In a fireplace insert, a blower drives room air through the gap between firebox and jacket. The fire's own air comes in low through the same gap, and this part keeps the two apart on the right-hand side. Datum: centreline, firebox front face, hearth; in mm.

- The gap runs from 327 (firebox wall) to 364.5 (jacket).
- The firebox wall has an opening from 284 to 424 back and 23 to 71 up. The jacket has a knockout opposite it.
- Below lies a base rail, its top 3 up, with a flange 3 thick and 20 high against the jacket and a 3 mm bend radius inside.
- A levelling nut on that flange, 497 back, lifts the insert's rear corner.
- A sliding hood's leg, its lower edge 85 up, rides on this part.
- A trim panel in front has a 4 mm slot for it, centred 83.5 up, from 119.5 back.
- Ahead of 127 back, the outer 6 mm stays free for a surround.
- The fire needs 1,600 mm² or more here.
- 2,000 a year.

Firebox, jacket and rail already make three walls of a duct, so only a roof and a rear end are missing. One strip of 2 mm mild steel S235, laser cut and bent once, gives both, and it is welded to firebox and rail.

The roof's top is 84.5 mm up, half a millimetre under the hood's leg, which can slide on it. Below it the duct is 37.5 × 79.5 mm, about 2,900 mm² after the rail's flange, well over the need.

The end wall could stand anywhere behind the opening. I put it at 497 mm, in line with the levelling nut, where it also stiffens the rail against the lifting force. Its lower corner is cut out round the flange with 0.5 mm of play, and rounded to clear the rail's bend. The roof starts at 120 mm, inside the trim panel's slot, and its first 7 mm are 6 mm narrower for the surround.

CAD program (CadQuery, mm):

```python
"""Right inlet. Walls the fire's air off from the blower's, from the open front of the jacket to behind the knockout. The extension rides on it."""

import cadquery as cq

STRAP = 3
TAB = 2
SHEET = 1
FIT = 0.5
BOX_X = 327
LEVEL_Y = 497
JACKET_X = 365.5
JACKET_Y = (127, 586)
INNER_X = JACKET_X - SHEET
FLANGE = 20
EXTENSION_Z = 85
JOGGLE = 6
INLET_Y, INLET_Z = 120, EXTENSION_Z - FIT  # mouth and roof of the inlet ducts

# The bent sheet: a wall at the back and a roof
inlet = (
    cq.Workplane("YZ", origin=(BOX_X, 0, 0))
    .polyline(
        [
            (LEVEL_Y, STRAP),
            (LEVEL_Y, INLET_Z),
            (INLET_Y, INLET_Z),
            (INLET_Y, INLET_Z - TAB),
            (LEVEL_Y - TAB, INLET_Z - TAB),
            (LEVEL_Y - TAB, STRAP),
        ]
    )
    .close()
    .extrude(INNER_X - BOX_X)
)
inlet = inlet.edges("|X").edges(">Y and >Z").fillet(2 * TAB)
inlet = (
    inlet.edges("|X")
    .edges(cq.selectors.NearestToPointSelector(((BOX_X + INNER_X) / 2, LEVEL_Y - TAB, INLET_Z - TAB)))
    .fillet(TAB)
)

# Notch in the wall for the base rail's flange
flange_notch = (
    cq.Workplane("XY", origin=(INNER_X - STRAP - FIT, 0, 0))
    .box(STRAP + FIT, LEVEL_Y, FLANGE + FIT, centered=False)
)
inlet = inlet.cut(flange_notch).edges("|Y").edges("<Z").fillet(STRAP)

# Notch in the roof for the surround, ahead of the jacket
joggle_notch = (
    cq.Workplane("XY", origin=(INNER_X - JOGGLE, 0, 0))
    .box(JOGGLE, JACKET_Y[0], INLET_Z, centered=False)
)
result = inlet.cut(joggle_notch)
```
